Needed: 4,000 lids a year for the underside of a drone's battery terminal box, which carries 125 A at 48 V and gets hosed down. The box's rim is 96 mm wide and 62 mm deep, its two rear corners rounded at 7 mm and its front edge flush against an upright frame wall. Measured from the rim's middle, four 2.9 mm screws enter posts at (±42, ±25). A flat rubber gasket 1.5 mm thick lies between and should be squeezed to 1.2 mm, no further. Thick leads inside hang in loops that can dip 5 mm below the rim, within the middle 64 × 44 mm. Service staff take the lid off to reach the terminals.

The lid closes a box of live terminals, so it is moulded in flame-retardant PA6-GF30 V0.

A flat plate would press on the lead loops. I keep a 2.5 mm flange for the gasket and let the middle bulge downward, 74 × 54 mm outside. Inside it is 6.5 mm deep, and about 65 × 45 mm at the bottom, so the loops hang free. Its sides slope at 20°, which releases easily from the mould and stiffens the plate between its screws.

Squeeze should not depend on the fitter's hand. A 6 mm spacer, 1.2 mm tall, stands round each screw hole and meets the post when the gasket is right.

The front edge stops 0.3 mm short of the frame wall, so the lid goes on straight from below without rubbing.

The part in CadQuery (millimetres):

```python
"""Socket cover. The origin is under the rim's middle, on the flange's gasket face, 1.2 mm below the rim; z points up and y toward the frame wall."""

import cadquery as cq

DRAFT = 1
SEAL_GAP = 1.2
SOCKET_W = 96
SOCKET_D = 62
COVER_SCREWS = [(x, y) for x in (-42, 42) for y in (-25, 25)]


def rect(w, h, r):
    return cq.Sketch().rect(w, h).vertices().fillet(r)


COVER_PLAN = (
    cq.Sketch()
    .push([(0, -0.15)])
    .rect(SOCKET_W, SOCKET_D - 0.3)
    .reset()
    .vertices("<Y")
    .fillet(7)
    .reset()
    .vertices(">Y")
    .fillet(2)
    .reset()
)

flange = cq.Workplane("XY").placeSketch(COVER_PLAN).extrude(-2.5, taper=DRAFT)
bowl = cq.Workplane("XY", origin=(0, 0, -2)).placeSketch(rect(74, 54, 8)).extrude(-7, taper=20)
pocket = cq.Workplane("XY").placeSketch(rect(74 - 2 * 1.9, 54 - 2 * 1.9, 8 - 1.9)).extrude(-6.5, taper=20)
bosses = cq.Workplane("XY").pushPoints(COVER_SCREWS).circle(6 / 2).extrude(SEAL_GAP, taper=DRAFT)
holes = (
    cq.Workplane("XY", origin=(0, 0, SEAL_GAP))
    .pushPoints(COVER_SCREWS)
    .circle(3.4 / 2)
    .extrude(-2.5 - SEAL_GAP, taper=DRAFT)
)

result = flange.union(bowl).cut(pocket).union(bosses).cut(holes)
```
